- Closes the rear window of a robot's wrist body, behind which an encoder and four thin leads lie.
- Datum: wrist centre; x towards the tool, y left, z up.
- Wrist body: flat rear face at x -44, about y -29 to 25 and z ±27, with rounded edges. Window y -18 to 14, z ±15. M2.5 threads at y -21 and 17, z ±19.
- The wrist swings 120° each way inside a fork whose floor is 72 mm behind the swing axis.
- It carries no load. It keeps fingers and stray wires off the leads (IP40) and is opened when they are changed.
- 1,000 a year, indoors, in sight.

I need a small stiff lid that adds little weight at the end of the arm. A flat 2 mm plate of 5052 aluminium, laser-cut and painted, is enough. Folded edges would add cost and no function.

It measures 48 x 48 mm. That overlaps the window by 8 mm at the sides and 9 mm above and below, so the screws have metal round them, and it stays 3 mm inside the body's edges, where the face begins to round off. The corners have a 4 mm radius.

In the swing its corner is √(46² + 24²) = 52 mm from the axis, against the fork's floor at 72 mm, so ordinary cap heads can stand proud and needn't be sunk. The four holes are 2.9 mm, plain clearance for M2.5.

CAD program (build123d, mm):

```python
"""Wrist plate."""

import math
from typing import NamedTuple
from build123d import *

CUT = Mode.SUBTRACT
FRONT = (1, 0, 0)
REAR = (-1, 0, 0)
UP = (0, 0, 1)
PITCH = {2: 0.4, 2.5: 0.45, 3: 0.5, 4: 0.7, 5: 0.8, 6: 1, 8: 1.25, 10: 1.5}
CLEARANCE = {2: 2.4, 2.5: 2.9, 3: 3.4, 4: 4.5, 5: 5.5, 6: 6.6, 8: 9, 10: 12}
CAP_HEAD = {2: (3.8, 1.5), 2.5: (4.5, 2), 3: (5.5, 2.5), 4: (7, 3), 5: (8.5, 4), 6: (10, 5), 8: (13, 6), 10: (16, 8)}  # ISO 4762: head, key


class Screws(NamedTuple):
    """A set of screws. Its points lie on the tapped face, and its axis points to the heads."""
    points: list
    axis: tuple
    size: float
    length: float
    grip: float
    through: float = 0  # the tapped wall's thickness, where the thread runs right through
    kind: str = "ISO4762"

    @property
    def tap_depth(self):
        return self.through + 2 * PITCH[self.size] if self.through else math.ceil(self.length - self.grip + 1.5 * PITCH[self.size])

    @property
    def drill_depth(self):
        return self.tap_depth + (0 if self.through else 2 * PITCH[self.size])

    @property
    def counterbore(self):
        return math.ceil(CAP_HEAD[self.size][0] + 0.5)


def facing(point, axis, x_dir=None):
    return Plane(point, x_dir=x_dir or (UP if axis[0] else FRONT), z_dir=axis)


INPUT_PLATE = {"J1": 10, "J2": 15, "J3": 13, "J4": 8, "J5": 3, "J6": 5}  # adapter, input housing or cap behind each reducer
SHEET = 2
J6_FACE = 57
WRIST_X = (-44, J6_FACE - INPUT_PLATE["J6"])
WRIST_PLATE = ((-26, 22), (-24, 24))
WRIST_PLATE_SCREWS = Screws([(WRIST_X[0], y, z) for y in (-21, 17) for z in (-19, 19)], REAR, 2.5, 6, SHEET)


def block(x, y, z, mode=Mode.ADD, r=0, along=Axis.Z):
    """A box between the given limits, its edges along one axis rounded to r."""
    (x0, x1), (y0, y1), (z0, z1) = sorted(x), sorted(y), sorted(z)
    box = Solid.make_box(x1 - x0, y1 - y0, z1 - z0, Plane((x0, y0, z0)))
    add(box.fillet(r, box.edges().filter_by(along)) if r else box, mode=mode)


def drill(points, axis, profile, mode=CUT, x_dir=None):
    """The same revolved profile at several places."""
    corners = [p for p, q in zip(profile, [*profile[1:], profile[0]]) if math.dist(p, q) > 1e-6]
    with BuildSketch(Plane.XZ, mode=Mode.PRIVATE) as section:
        Polygon(*corners, align=None)
    shape = Solid.revolve(section.sketch.face(), 360, Axis.Z)
    add([facing(p, tuple(axis), x_dir).location * shape for p in points], mode=mode)


def clear(screws, sunk=0):
    """Clearance holes, counterbored for so far above the heads' seat."""
    hole, head = CLEARANCE[screws.size] / 2, screws.counterbore / 2
    top = [(head, screws.grip), (head, screws.grip + sunk)] if sunk else []
    drill(screws.points, screws.axis, [(0, 0), (hole, 0), (hole, screws.grip), *top, (0, screws.grip + sunk)])


with BuildPart() as part:
    block((WRIST_X[0] - SHEET, WRIST_X[0]), *WRIST_PLATE, r=4, along=Axis.X)
    clear(WRIST_PLATE_SCREWS)

result = part.part
```
